The manipulator's swivel bearings sit in a sleeve that hangs inside the top of a steel column. I need the ring that joins the two. Take the column's axis and its top edge as datum. The column is weldable S355 tube, 220 mm outside and 208 inside. The sleeve has a 164.5 mm pilot, 30 mm deep, under a 225 mm flange. Eight M12 bolts come down through that flange on a 195 mm circle and reach 19 mm below it. Under the ring, only 22.5 mm separates sleeve and column, so no spanner gets in. The joint carries 6 kN m of tilting moment from any direction, indoors. The finished column is about 1.7 m tall and our mill takes 800 mm. We build 40 a year.

The bolts can't have nuts, so the ring itself must hold their threads. On a 195 mm circle the worst bolt sees 4 × 6,000 / (8 × 0.195) = 15.4 kN. The ring is 24 mm thick and takes the full 19 mm of thread.

I laser-cut it from S355, which welds to the column, then face and bore it. This happens before welding, because the finished column won't fit the mill. A strongback holds the ring flat while it is welded, and the holes are tapped afterwards. The 165 mm bore leaves 0.5 mm on the pilot's diameter for what distortion remains. A 0.5 mm chamfer leads the sleeve in.

The outside is 230 mm, which gives a 5 mm ledge round the column for a fillet weld. The tapped holes end 0.5 mm inside the tube's bore, so they run out into open space.

CAD program (CadQuery, mm):

```python
"""Head flange."""

import cadquery as cq

LEAD_IN = 0.5
HEAD_D, HEAD_T = 230, 24
SLEEVE_PILOT = 165
SLEEVE_PCD = 195
SLEEVE_SCREWS = 8

flange = (
    cq.Workplane("XY")
    .circle(HEAD_D / 2)
    .circle(SLEEVE_PILOT / 2)
    .extrude(HEAD_T)
    .faces(">Z")
    .edges(cq.selectors.RadiusNthSelector(0))
    .chamfer(LEAD_IN)
    .faces(">Z")
    .workplane(origin=(0, 0, HEAD_T))
    .polarArray(SLEEVE_PCD / 2, 0, 360, SLEEVE_SCREWS)
    .hole(12)
)

result = flange
```
